This door keeps button cells away from children, in the belly of a toy that clears the floor by 1.5 mm.

Datum: the opening's centre, at the belly surface; x rearward, heights into the toy, in mm.
- Opening: 14.3 (x) by 21.1, corners 1.15, 1.1 deep. Joined to it is a round bay of 5.5 at (8.9, 3.8), 2.5 deep, with a neck as wide and as deep that runs forward into the well.
- Ahead of the front edge the belly plate is 1.1 thick, with free room above it, 3.7 wide, at y ±6.4.
- Three cells, 11.6 across, lie along y with their axis at 6.9. The well is 12 wide and 16.8 long.
- Over the bay: an M1.6 thread from height 4.5. Screw: 5 long, head 3.2 x 1.3, waist 1.1, only the last 1.8 threaded. It must stay with the door.
- Nothing may stand out below.
- A 10 N pull at any corner must not open it. 100,000 a year.

A single screw with two hooks is the quickest safe closure. The plate is 14 x 20.8 x 1.1 mm, 0.15 mm clear all round and flush with the belly. Two tongues, 3.4 mm wide, reach 1.3 mm forward, 1.15 of it over the belly plate, so the door tilts in and then swings shut.

At the rear a 5.2 mm lug fills the bay. A recess of 3.4 x 1.3 mm sinks the screw's head, over a 1.2 mm floor with a 1.25 mm hole. The M1.6 thread is wound through once. After that the waist hangs free and the thread can't fall out.

One screw off the middle leaves the far corner weak. Two ribs, 1.2 mm thick and 16.5 long, stand 2.3 mm above the plate at x ±5, in the space under the cells' curve, and their tops are trimmed to the cells. I estimate 33 MPa under the 10 N pull, near enough to ABS's limit to need a test.

It is moulded in ABS and gated on a tongue's tip, which leaves the visible edges clean.

The part in build123d (millimetres):

```python
"""Battery door, placed as in the toy: the brief's datum lies at (29, 0, 1.5) here, with x rearward and z into the toy."""

from build123d import *

UP = (Align.CENTER, Align.CENTER, Align.MIN)
SIDES = (-1, 1)
TAB = 1.2
RIB = 0.9
FLOOR, DECK = 1.5, 2.6  # underside and top of the base plate
CELL_D = 11.6
WELL_X = 29
WELL_Y = 8.4
DOOR_L, DOOR_W, DOOR_R, DOOR_PLAY = 14, 20.8, 1.0, 0.15
DOOR_RIB_X, DOOR_RIB_Z = 5, 4.9  # a rib each side of the cells stiffens the door out to its corners
TONGUE_Y, TONGUE_W, TONGUE_OUT, TONGUE_L = 6.4, 3.4, 1.3, 2.7
LUG_AT, LUG_D = (37.9, 3.8), 5.2  # the door's screw
DOOR_HEAD_H = 1.3
LUG_HOLE_D = 1.25  # the screw is wound through once and then hangs behind 0.12 to 0.17 of plastic all round
LUG_SEAT = FLOOR + DOOR_HEAD_H
LUG_TOP = LUG_SEAT + TAB


def door_outline(more):
    with BuildSketch() as outline:
        with Locations((WELL_X, 0)):
            RectangleRounded(DOOR_L + 2 * more, DOOR_W + 2 * more, DOOR_R + more)
    return outline.sketch


def lug_outline(more):
    with BuildSketch() as outline:
        with Locations(LUG_AT):
            Circle(LUG_D / 2 + more)
            Rectangle(LUG_AT[0] - WELL_X - DOOR_RIB_X, LUG_D + 2 * more, align=(Align.MAX, Align.CENTER))
    return outline.sketch


front = WELL_X - DOOR_L / 2
with BuildPart() as door:
    extrude(Pos(Z=FLOOR) * door_outline(0), DECK - FLOOR)
    extrude(Pos(Z=FLOOR) * lug_outline(0), LUG_TOP - FLOOR)
    with Locations(*((WELL_X + way * DOOR_RIB_X, 0, DECK) for way in SIDES)):
        Box(TAB, 2 * (WELL_Y - DOOR_PLAY), DOOR_RIB_Z - DECK, align=UP)
    with Locations(Location((WELL_X, 0, DECK + CELL_D / 2), (90, 0, 0))):  # the ribs cradle the cells
        Cylinder(CELL_D / 2, DOOR_W, mode=Mode.SUBTRACT)
    with Locations(*((front - TONGUE_OUT, side * TONGUE_Y, DECK) for side in SIDES)):
        Box(TONGUE_L, TONGUE_W, TAB + DOOR_PLAY, align=(Align.MIN, Align.CENTER, Align.MIN))
        Box(TONGUE_OUT, TONGUE_W, DOOR_PLAY, align=(Align.MIN, Align.CENTER, Align.MIN), mode=Mode.SUBTRACT)
    chamfer(door.edges().filter_by(Axis.Y).group_by(Axis.X)[0].group_by(Axis.Z)[0], 0.3)
    with Locations((*LUG_AT, FLOOR)):
        Cylinder(LUG_D / 2 - RIB, DOOR_HEAD_H, align=UP, mode=Mode.SUBTRACT)
        Cylinder(LUG_HOLE_D / 2, LUG_TOP, align=UP, mode=Mode.SUBTRACT)

result = door.part
```
